A stopper bolt limits the swing of a robot's upper arm, a hollow 6063-T6 beam (yield 170 MPa). This piece anchors the bolt inside the beam's front cell. Positions are forward of and below the shoulder axis, with the beam upright.

- Cell, as height above its floor and distance forward: (0, 32), (0, 52), (14, 52), (32, 35), (32, 21) mm, with corner radii 2, 2, 8, 4 and 3. It opens at the beam's lower end, 60 mm below the axis, which a cap closes.
- Bolt: M10 with 12 mm of thread, square to the floor, 42 mm forward and 48.3 below, coming through a notch in the floor.
- The 9 mm floor has a 10 mm reamed hole, 42 forward and 24 below.
- The bolt is loaded 20 mm outside the cell's floor with up to 6 kN by the drive and the arm's weight. It bends at up to 11 kN, and its anchor must outlast it.
- 600 a year.

The anchor must hold a bolt that is being bent, so I fill the cell with steel instead of hanging a nut in it. The block has the cell's own section with 0.3 mm of play at the front, 0.2 at the leaning rear wall and 0.6 at the top. It lies on the floor and slides in from the lower end. If the bolt tries to tip it, the cell's walls hold it.

It is 45 mm long, from 0.5 mm inside the beam's end to 14.5 mm below the axis, so it takes in both the bolt and the reamed hole. The M10 thread is 14.5 mm deep, and S355 keeps it sound while the bolt bends.

A pressed 10 mm pin locates the block, in a reamed hole 12 mm deep. Until the block touches the cell's sides, the pin carries everything: 11 kN on 10 × 8.8 mm of beam is 125 MPa, under 170. The block is milled and zinc plated, with its fits masked.

The model, in build123d:

```python
"""J2 stop block, in the frame of its link, the upper arm.

The origin lies on the shoulder axis, J2. Forward is -y and up is +z. The cell's floor is at x = 110, and heights above it run to +x.
"""

import math
from dataclasses import dataclass
from build123d import *

@dataclass(frozen=True)
class Holes:
    """Equal holes. They start at the points and run against up."""
    at: list
    up: tuple
    d: float
    depth: float
    kind: str = "plain"  # or "tap" or "ream"
    through: bool = False
    sink: tuple = ()  # counterbore or spot face above the points: diameter, height

    @property
    def pitch(self):
        return PITCH[self.d]

    @property
    def drill(self):
        return {"plain": self.d, "ream": self.d - 0.15}.get(self.kind) or round(self.d - self.pitch, 2)

    @property
    def reach(self):
        """Depth to which the last tool cuts its full size."""
        return self.depth + self.through * (2 * self.pitch + 0.1 if self.kind == "tap" else STOCK)

    @property
    def drilled(self):
        """Depth of the drill's full diameter."""
        return self.reach + (2 * self.pitch if self.kind == "tap" else 1 if self.kind == "ream" else 0)

    @property
    def point(self):
        """Height of the drill's 118 degree point; large drills are flat."""
        return drafted(self.drill / 2, 31) if self.drill <= 25 else 0

    def places(self, above=0):
        return [plane(Vector(p) + Vector(self.up) * above, self.up).location for p in self.at]


X = (1, 0, 0)
Y = (0, 1, 0)
XN = (-1, 0, 0)


def plane(at, up):
    """A plane that faces up, with its x along the link's x where it can be."""
    return Plane(at, x_dir=Y if abs(Vector(up).X) > 0.999 else Vector(X) - Vector(up) * Vector(up).X, z_dir=up)


def polar(r, degrees):
    return r * math.cos(math.radians(degrees)), r * math.sin(math.radians(degrees))


def on_x(x, points):
    return [(x, y, z) for y, z in points]


def swung(r, degrees):
    """(y, z) at that angle forward of upright."""
    return polar(r, 90 + degrees)


PITCH = {3: 0.5, 4: 0.7, 5: 0.8, 6: 1, 8: 1.25, 10: 1.5}
STOCK = 2
DRAFT = 1
MAIN_BUFFER = (14, 10, 12)
BEAM_X = 101
J2_STOP_RADIUS = 64
J2_STOP_ANGLE = 139
BEAM_Z = (-60, 440)
BEAM_FLOOR = 9
SIDE_CELL = [(BEAM_FLOOR, 32, 2), (BEAM_FLOOR, 52, 2), (23, 52, 8), (41, 35, 4), (41, 21, 3)]
J2_BOLT, J2_BLOCK_Z, J2_BLOCK_PLAY = swung(J2_STOP_RADIUS, J2_STOP_ANGLE), (BEAM_Z[0] + 0.5, -14.5), 0.3
J2_BLOCK_PIN = (10, 20)
J2_PIN_Z = -24
J2_STOP_HOLE = Holes(on_x(BEAM_X + BEAM_FLOOR, [J2_BOLT]), XN, MAIN_BUFFER[1], MAIN_BUFFER[2] + 2.5, "tap")
BLOCK_PIN_HOLE = Holes([(BEAM_X + BEAM_FLOOR, J2_BOLT[0], J2_PIN_Z)], XN, J2_BLOCK_PIN[0], J2_BLOCK_PIN[1] - BEAM_FLOOR + 1, "ream")


def outline(points, radius=0, frame=Plane.XY, inset=0):
    """A polygon with round corners. A third number on a point is its own radius."""
    if sum(a[0] * b[1] - a[1] * b[0] for a, b in zip(points, [*points[1:], points[0]])) < 0:
        points = points[::-1]
    with BuildSketch(frame) as sketch:
        Polygon(*[p[:2] for p in points], align=None)
        for a, b, *own in points:
            if r := own[0] if own else radius:
                fillet(sketch.vertices().sort_by_distance((a, b, 0))[0], r)
        if inset:
            offset(amount=-inset)
    return sketch.sketch


def turned(profile, frame=Plane.XY):
    """A solid of revolution through (r, z), about the frame's z."""
    with BuildPart() as body:
        revolve(outline(profile, 0, Plane.XZ), Axis.Z)
    return body.part.moved(frame.location)


def drafted(height, degrees=DRAFT):
    return height * math.tan(math.radians(degrees))


def drill(*patterns):
    """Cuts the holes into the part that is being built."""
    tools = []
    for h in patterns:
        top, r, core = h.sink[1] + 1 if h.sink else 1, h.d / 2, h.drill / 2
        profile = [(0, top), *([(h.sink[0] / 2, top), (h.sink[0] / 2, 0), (r, 0)] if h.sink else [(r, top)])]
        profile += {"plain": [], "ream": [(r, -h.drilled)], "tap": [(r, -h.reach), (core, -h.reach)]}[h.kind] + [(core, -h.drilled), (0, -h.drilled - h.point)]
        tool = turned(profile)
        tools += [tool.moved(place) for place in h.places()]
    add(tools, mode=Mode.SUBTRACT)


def j2_block_outline():
    """The front cell's section, less the play; it lies on the cell's floor."""
    return outline([(BEAM_X + h - J2_BLOCK_PLAY, -y, r) for h, y, r in SIDE_CELL], frame=Plane.XY.offset(J2_BLOCK_Z[0]), inset=J2_BLOCK_PLAY)


with BuildPart() as block:
    extrude(j2_block_outline(), J2_BLOCK_Z[1] - J2_BLOCK_Z[0])
    drill(J2_STOP_HOLE, BLOCK_PIN_HOLE)

result = block.part
```
